- The see-through orange goggle of a toy robot, with two lit eyes.
- Datum: neck axis at the head's seam; y forward, z up.
- Two head halves shut it in. Their walls are 1.7 mm thick, and their window is about 67 mm wide and 30 high. Ribs behind the part end at y = 14.9.
- Two 5 mm lamps with a 5.8 mm flange, 1 mm thick, at x = ±19.8, z = -2.6. The flanges' backs lie at y = 21.6, the leads go backward. A child pushes the lamps in from behind.
- A fin of the upper head half comes down behind each lamp, from y = 14 to 21.45. It is 1.2 mm thick at its foot (z = -4.6) and 1.5 mm where it passes the window's upper edge.
- Must not come out when poked or dropped.
- One per robot, 150,000 a year.

Clear, coloured and hard to crack means polycarbonate, moulded in a polished tool and drawn forward.

The visor follows the head's curve 1.85 mm under its surface, which puts it 0.15 mm behind the wall. It reaches at least 1.2 mm past the window all round, so a poke from outside can't lift an edge, and the head's ribs stop it from going back. It needs no fastener of its own. The wall is 1.4 mm thick, and a skirt runs back to y = 15 to meet those ribs.

The lamps get tubes in the same piece. Each is bored 5.25 mm for the lamp, with a wider bore behind for the flange. The step between them at y = 22.6 stops the flange, which sets the lamp's depth without glue. A slot in the top of each tube, and in the skirt above it, lets the head's fin drop in behind the lamp. The fin thickens upward, so it has about 0.3 mm to spare on each side in the tube and 0.2 mm in the skirt. Round the lamp's front the tube opens out like a funnel. The broken rings round the eyes are styling.

CAD program (build123d, mm):

```python
"""Visor."""

import math
from functools import cache
from build123d import *

WALL = 1.7
DRAFT = 0.7  # degrees, along the pull on the skirt, the tubes' outsides and the fin slots
SLIP = 0.125  # all round what is only located
HEAD_X, HEAD_Y = 42, 6  # half width, and where it is widest
HEAD_REACH = dict(front=(27, 2.55), rear=(38.5, 2.85), up=(23.3, 2.5), down=(25.8, 3))  # from there, and how full the outline is toward the ears
HEAD_CORNERS = {("front", "up"): 2.85, ("rear", "up"): 2.35, ("rear", "down"): 3.4, ("front", "down"): 2.95}  # how full a section is
GOGGLE = [(0, 14.2, 110), (34.5, 9.6, 15), (32.5, -16.3, 15), (12, -17, 10), (0, -2.5, 7)]
EYE_X, EYE_Z, EYE_RING = 19.8, -2.6, (5, 9.2)
LED_Y, LED_D, LED_FLANGE = 21.6, 5, 5.8  # 5 mm lamps
LED_TUBE_Y, LED_FIN = 15, 1.2
VISOR_SUNK, VISOR_T, VISOR_LAP = WALL + 0.15, 1.4, 1.4
FRONT = Plane((0, 0, 0), x_dir=(-1, 0, 0), z_dir=(0, 1, 0))
CUT, KEEP = Mode.SUBTRACT, Mode.INTERSECT


def outline(corners, grow=0.0):
    """A closed wire through corners (u, v) or (u, v, radius), grown outward."""
    points = [Vector(c[0], c[1]) for c in corners]
    turn = math.copysign(1, sum(p.cross(q).Z for p, q in zip(points, points[1:] + points[:1])))
    ways = [(q - p).normalized() for p, q in zip(points, points[1:] + points[:1])]
    tips, cuts, bends = [], [], []
    for k, corner in enumerate(corners):
        a, b = ways[k - 1], ways[k]
        bend = math.atan2(a.cross(b).Z, a.dot(b))
        tips.append(points[k] + Vector(a.Y + b.Y, -a.X - b.X) * (turn * grow / (1 + a.dot(b))))
        radius = max(corner[2] + grow * math.copysign(1, bend * turn), 0.2) if len(corner) > 2 else 0
        cuts.append(radius * math.tan(abs(bend) / 2))
        bends.append(abs(bend))
    count = len(corners)
    room = [min(1, 0.96 * (tips[(k + 1) % count] - tips[k]).length / (cuts[k] + cuts[(k + 1) % count] + 1e-9)) for k in range(count)]
    cuts = [cut * min(room[k - 1], room[k]) for k, cut in enumerate(cuts)]
    edges = []
    for k in range(count):
        start, end = tips[k] - ways[k - 1] * cuts[k], tips[k] + ways[k] * cuts[k]
        if cuts[k]:
            edges.append(Edge.make_three_point_arc(start, tips[k] + (ways[k] - ways[k - 1]).normalized() * (cuts[k] * math.tan(bends[k] / 4)), end))
        edges.append(Edge.make_line(end, tips[(k + 1) % count] - ways[k] * cuts[(k + 1) % count]))
    return Wire(edges)


def both(half):
    """The corners of a symmetric outline, from those of its right half."""
    return [*half, *((-c[0], *c[1:]) for c in reversed(half) if c[0])]


def oblong(u0, u1, v0, v1, *radius):
    return [(u0, v0, *radius), (u1, v0, *radius), (u1, v1, *radius), (u0, v1, *radius)]


def polar(radius, angle, about=(0, 0)):
    return about[0] + radius * math.cos(math.radians(angle)), about[1] + radius * math.sin(math.radians(angle))


def stack(corners, levels, plane=Plane.XY):
    """A solid through one outline at levels (height, grow)."""
    return Solid.make_loft([plane.offset(h) * outline(corners, grow) for h, grow in levels], ruled=True)


def pad(corners, start, end, plane=Plane.XY, grow=0.0, draft=DRAFT, edge=0.0):
    """An outline drawn from start to end, narrowing by the draft (widening, if that is negative), with a round edge at the end."""
    solid = stack(corners, [(start, grow), (end, grow - abs(end - start) * math.tan(math.radians(draft)))], plane)
    if edge:
        solid = solid.fillet(edge, solid.faces().sort_by(Axis(plane.origin, plane.z_dir * (end - start)))[-1].edges())
    return solid


def turned(profile, plane=Plane.XY, at=(0, 0), start=0, angle=360):
    """A profile of (radius, height) turned about the plane's normal."""
    return plane.location * Pos(*at) * Rot(0, 0, start) * Solid.revolve(Plane.XZ * Face(outline(profile)), angle, Axis.Z)


def rod(diameter, start, end, plane=Plane.XY, at=(0, 0), draft=DRAFT):
    """A round pin or hole of that diameter at start, narrowing toward end (widening, if the draft is negative)."""
    tip = diameter / 2 - abs(end - start) * math.tan(math.radians(draft))
    return turned([(0, start), (diameter / 2, start), (tip, end), (0, end)], plane, at, start=100)


def slab(x0, x1, y0, y1, z0, z1):
    return Solid.make_box(x1 - x0, y1 - y0, z1 - z0, Plane((x0, y0, z0)))


def ring(points):
    return Wire([Edge.make_spline(points, periodic=True, parameters=list(range(len(points) + 1)))])


@cache
def egg(inset=0.0, start=217.5):
    """The head's skin, or that moved inward: a loft through superellipses from ear to ear."""
    rings = []
    for k in range(-8, 9):
        out = math.sin(math.radians(k * 10.2))
        reach = {side: (size - inset) * (1 - abs(out) ** n) ** (1 / n) for side, (size, n) in HEAD_REACH.items()}
        points = []
        for i in range(24):
            c, s = polar(1, 15 * i + start)
            corner = ("front" if c > 0 else "rear", "up" if s > 0 else "down")
            full = (abs(c) ** HEAD_CORNERS[corner] + abs(s) ** HEAD_CORNERS[corner]) ** (-1 / HEAD_CORNERS[corner])
            points.append(((HEAD_X - inset) * out, HEAD_Y + full * c * reach[corner[0]], full * s * reach[corner[1]]))
        rings.append(ring(points))
    return Solid.make_loft(rings)


def visor_room():
    with BuildPart() as room:
        add(egg(VISOR_SUNK + VISOR_T))
        add(pad(both(GOGGLE), LED_TUBE_Y - 1, 40, FRONT, VISOR_LAP - 1.3), mode=KEEP)
        for x in (-EYE_X, EYE_X):
            add(rod(LED_FLANGE + 2.8, LED_TUBE_Y - 2, 35, FRONT, (x, EYE_Z), -DRAFT), mode=CUT)
    return room.part


def fin_slots(grow=0.0):
    """For the fins of the head."""
    return [pad(oblong(x - LED_FIN / 2 - 0.35, x + LED_FIN / 2 + 0.35, EYE_Z, 20), LED_Y + 0.25 + grow, LED_TUBE_Y - 1, FRONT, grow, -DRAFT) for x in (-EYE_X, EYE_X)]


with BuildPart() as rings:
    for x in (-EYE_X, EYE_X):
        add(turned(oblong(*EYE_RING, 10, 35), FRONT, (x, EYE_Z)))
    add(slab(-40, 40, 0, 40, EYE_Z - 1.4, EYE_Z + 1.4), mode=CUT)
    add(egg(VISOR_SUNK - 0.8), mode=KEEP)
with BuildPart() as visor:
    add(egg(VISOR_SUNK))
    add(rings.part)
    add(pad(both(GOGGLE), LED_TUBE_Y, 40, FRONT, VISOR_LAP), mode=KEEP)
    add(visor_room(), mode=CUT)
    for x in (-EYE_X, EYE_X):
        add(turned([(0, LED_TUBE_Y - 1), (LED_FLANGE / 2 + 0.25, LED_TUBE_Y - 1), (LED_FLANGE / 2 + 0.1, LED_Y + 1), (LED_D / 2 + SLIP, LED_Y + 1), (LED_D / 2 + SLIP, LED_Y + 3.8), (LED_D / 2 + 1.2, 35), (0, 35)], FRONT, (x, EYE_Z)), mode=CUT)
    add(fin_slots(), mode=CUT)

result = visor.part
```
